A 5.1 t rail car carries a buffer near each corner. This part closes the car's end there, holds the buffer and screens the wheel behind it. Heights are from the wheel strips, x from the car's middle.

- The end beam behind it is a flat steel face, solid around the buffer, reaching x = 735 and from 20 to 220 high. It is a plate 15 thick, held from behind at x = 272 and x = 735 and by the floor along its top.
- Buffer: flange 190 across and 10 thick, centred at x = 497, height 110. Six M10 x 20 screws on a 160 circle, the first 30° from horizontal. It must come off from outside.
- The wheel spans x = 790 to 850, and its tread ends 10 behind the beam's face; the car's side is at 860.
- A removable middle panel ends at x = 384.
- A welded band starts at height 230, its face 15 ahead of the beam's.
- Keep at least 5 clear of the strips.
- The car can run into stops at 0.4 m/s.
- 160 a year.

The buffer sets the middle of this part and the wheel sets its outer end. One flat plate does both: laser-cut S355, 475 x 220 x 15 mm, from x = 385 to the car's side, welded to the end beam.

The buffer's flange lies almost wholly over the beam, so a blow passes straight through the plate into it. But the beam is itself only 15 mm thick and free for 463 mm between its side supports. Counted as a strip 200 mm high with fixed ends, it yields at 46 kN, after 2 mm and 46 J, and this plate at most doubles that energy. The car brings 0.5 x 5100 x 0.4² = 408 J, so hard stops would leave both bent. If the car's wheels are still driven, they push on with up to 10 kN, a fifth of its weight. The track's stops must therefore give by at least 50 mm, on springs: they then take up 408 + 10000 x 0.05 = 908 J, and the force peaks at 2 x 908 / 0.05 = 36 kN, which the beam bears even if one buffer takes it all.

The six holes are tapped M10 in the plate itself. A 20 mm screw through the 10 mm flange engages 10 mm, one diameter, and ends 5 mm short of the beam, which needs no holes. The thickness also brings the face level with the band above.

The lower edge stays 10 mm above the strips, and the upper edge meets the band for its weld. Beyond the beam, the plate simply runs on in front of the wheel. There is also a 15 mm hole in the lower outer corner.

CAD program (build123d, mm):

```python
"""End plate. x is from the buffer's middle towards the car's side, z from the wheel strips, y from the middle of the thickness."""

import math
from build123d import *

CAR_X = 860
SKIRT_Z = 10
BAND_Z = 230
END_T = 15
GUIDE_X = 385
BUFFER_X = 497
BUFFER_Z = 110
BUFFER_PCD = 160
CORNER_HOLE, CORNER_IN = 15, 35
CUT = Mode.SUBTRACT


def ring_of(pcd, count, start=0):
    return [(pcd / 2 * math.cos(a), pcd / 2 * math.sin(a)) for a in (math.radians(start + 360 * k / count) for k in range(count))]


def field(x0, x1, y0, y1, mode=Mode.ADD, r=0):
    with Locations(((x0 + x1) / 2, (y0 + y1) / 2)):
        if r:
            RectangleRounded(abs(x1 - x0), abs(y1 - y0), r, mode=mode)
        else:
            Rectangle(abs(x1 - x0), abs(y1 - y0), mode=mode)


def holes(d, places=((0, 0),)):
    with Locations(*places):
        Circle(d / 2, mode=CUT)


def buffer_bolts(x):
    return [(x + u, BUFFER_Z + v) for u, v in ring_of(BUFFER_PCD, 6, 30)]


with BuildPart() as plate:
    with BuildSketch(Plane.XZ):
        field(GUIDE_X - BUFFER_X, CAR_X - BUFFER_X, SKIRT_Z, BAND_Z)
        holes(10, buffer_bolts(0))
        holes(CORNER_HOLE, [(CAR_X - CORNER_IN - BUFFER_X, SKIRT_Z + CORNER_IN)])
    extrude(amount=END_T / 2, both=True)

result = plate.part
```
